Please design the rest that holds a thumb to the moving arm in a hand exoskeleton. The thumb is about 22 mm across. Its axis is our z, pointing to the tip, with z 0 at the rest's rear end; x points from the thumb toward the drive linkage.

The arm ends in a round tongue of 3.5 mm radius, centred at x 18.5, y 9.5, from z 2.7 to 13.3. A 2 mm steel pin, 16 mm long, runs through it along z. Behind the tongue the arm goes on as a web 6 mm wide in y, which starts 2.4 mm beyond the pin's centre in x and passes the rear end of the rest.

An 8 mm loop tape holds the thumb. It closes on hook tape, 0.8 mm thick, stuck to the outside of your part. Its other end is glued to the outside too, on the side toward the linkage. The thumb can press with 60 N along x, at mid-length. It is worn on skin, with a 1.5 mm foam lining. We build 20 a year.

The pin lies 9.5 mm to the side of the thumb's axis, so a 60 N press also tries to turn the rest about it, with 60 x 9.5 = 570 N mm.

Two flanges, each 2.5 mm thick, stand at the ends of a 16 mm long shell and take the tongue between them with 0.2 mm of play a side. The pin is bonded into 2.1 mm holes. A notch 6.2 mm wide in the rear flange fits over the arm's 6 mm web and stops the turn. Its side takes 570/3.4 = 170 N, which is to be tested.

The bore's radius is 12.5 mm, which leaves 11 mm inside the foam for a 22 mm thumb. The shell covers only part of the circle, and the tape closes the rest. The hook tape lies in a bed 0.8 mm deep and 8.4 mm wide over the crown, so its edges don't lift. Pockets from the front end remove weight. Sintered PA12 suits this shape at 20 a year.

The model, in build123d:

```python
"""Saddle. Round the thumb's axis, Z to its tip; the strap closes on hook tape over the crown, and its tail hangs free behind the arm's tongue."""

import math
from build123d import *

nylon_hole = 2.1
play = 0.2
hook_t = 0.8
saddle_l = 16
flange_t = 2.5
saddle_r = 12.5
saddle_z = -9.5
saddle_pin, saddle_crown, saddle_tip, saddle_lip, saddle_land = (18.5, -saddle_z), (8, 19), (-6.8, 11.7), (12.1, -5.7), (13.3, 2)
crown_r, hook_ends = 2.5, (4, 7)  # the hook tape begins 4 after the tip and ends 7 after the crown
saddle_ears = [[((20.3, -1), 2.5), ((21.3, 14), 1.5)], [((16.2, 4.6), -0.5), (saddle_pin, 4.2)]]
key_from, key_t = 2.2, 6  # the arm's web lies in a notch of the rear flange
saddle_pocket, saddle_pocket_depth = [((1, 15), 0.6), ((0, 0), -14.2), ((13.9, 6.2), 0.8), ((13.8, 12.5), 1), (saddle_crown, 1.6)], 1.4
saddle_well, saddle_well_depth = [((3.2, 15), 0.5), ((0, 0), -14.2), ((9.7, 11.4), 0.5), ((8, 18.4), 1)], 6  # the pocket's deep corner, under the crown
arm_r = 4
band_w = 8
band_t = 1.2
BOTTOM = (Align.CENTER, Align.CENTER, Align.MIN)


def lean(length, angle):
    """A step that leans by angle from Y toward -X."""
    return Vector(0, length).rotate(Axis.Z, angle)


def runs(wheels):
    """The straight runs of a band over wheels (centre, radius); a negative radius turns to the right."""
    result = []
    for (a, ra), (b, rb) in zip(wheels, wheels[1:]):
        span = Vector(b) - Vector(a)
        course = math.degrees(math.atan2(span.Y, span.X) - math.asin((rb - ra) / span.length))
        result.append((Vector(a) - lean(ra, course), Vector(b) - lean(rb, course), course))
    return result


def wrap(before, after, radius):
    """How far a band turns on a wheel between two headings."""
    return (after - before) % 360 if radius > 0 else -((before - after) % 360)


def trace(wheels):
    """Lines and arcs of a band over wheels."""
    straight = runs(wheels)
    edges = [Edge.make_line(p, q) for p, q, _ in straight]
    for (centre, radius), (_, p, before), (q, _, after) in zip(wheels[1:], straight, straight[1:]):
        if radius:
            edges.append(Edge.make_three_point_arc(p, Vector(centre) - lean(radius, before + wrap(before, after, radius) / 2), q))
    return edges


def outline(*wheels):
    """The face inside a band that runs anticlockwise round the wheels."""
    return Face(Wire(trace([*wheels, *wheels[:2]])[1:]))


def band_section(path, thickness):
    """The section of a band of that thickness along a centre line."""
    sides = [[(centre, radius + side * thickness / 2) for centre, radius in path] for side in (-1, 1)]
    first, second = (runs(side) for side in sides)
    ends = [Edge.make_line(first[0][0], second[0][0]), Edge.make_line(first[-1][1], second[-1][1])]
    return Face(Wire([*trace(sides[0]), *trace(sides[1]), *ends]))


def band(path, thickness, width):
    with BuildPart() as strap:
        extrude(band_section(path, thickness), width / 2, both=True)
    return strap.part


def thumb_hook():
    """Centre line of the hook tape, which is let into the saddle's web."""
    h = hook_t / 2
    (start, before, _), (after, end, _) = runs([(saddle_tip, h - band_t), (saddle_crown, h - crown_r), (saddle_land, h - band_t)])
    ends = start + (before - start).normalized() * hook_ends[0], after + (end - after).normalized() * hook_ends[1]
    return [(ends[0], 0), (saddle_crown, h - crown_r), (ends[1], 0)]


with BuildPart() as saddle:
    with BuildSketch():
        add(outline((saddle_lip, band_t), (saddle_land, band_t), (saddle_crown, crown_r), (saddle_tip, band_t)))
    extrude(amount=saddle_l)
    with Locations((0, 0, saddle_l / 2)):  # bed of the hook tape
        add(band(thumb_hook(), hook_t, band_w + 2 * play), mode=Mode.SUBTRACT)
    for z, ear in zip((0, saddle_l - flange_t), saddle_ears):
        with BuildSketch(Plane.XY.offset(z)):
            add(outline((saddle_lip, 1.6), *ear, (saddle_crown, 4.3), (saddle_tip, 1.8)))
        flange = extrude(amount=flange_t, mode=Mode.PRIVATE)
        add(flange.solid().chamfer(0.4, None, flange.edges().group_by(Axis.Z)[-1 if z else 0]))
    Cylinder(saddle_r, saddle_l, align=BOTTOM, mode=Mode.SUBTRACT)
    for wheels, depth in ((saddle_pocket, saddle_pocket_depth), (saddle_well, saddle_well_depth)):
        with BuildSketch(Plane.XY.offset(saddle_l)):
            add(outline(*wheels))
        extrude(amount=-depth, mode=Mode.SUBTRACT)
    with Locations((saddle_pin[0] + key_from, saddle_pin[1])):
        Box(arm_r, key_t + play, flange_t, align=(Align.MIN, Align.CENTER, Align.MIN), mode=Mode.SUBTRACT)
    with Locations(saddle_pin):
        Hole(nylon_hole / 2)

result = saddle.part
```
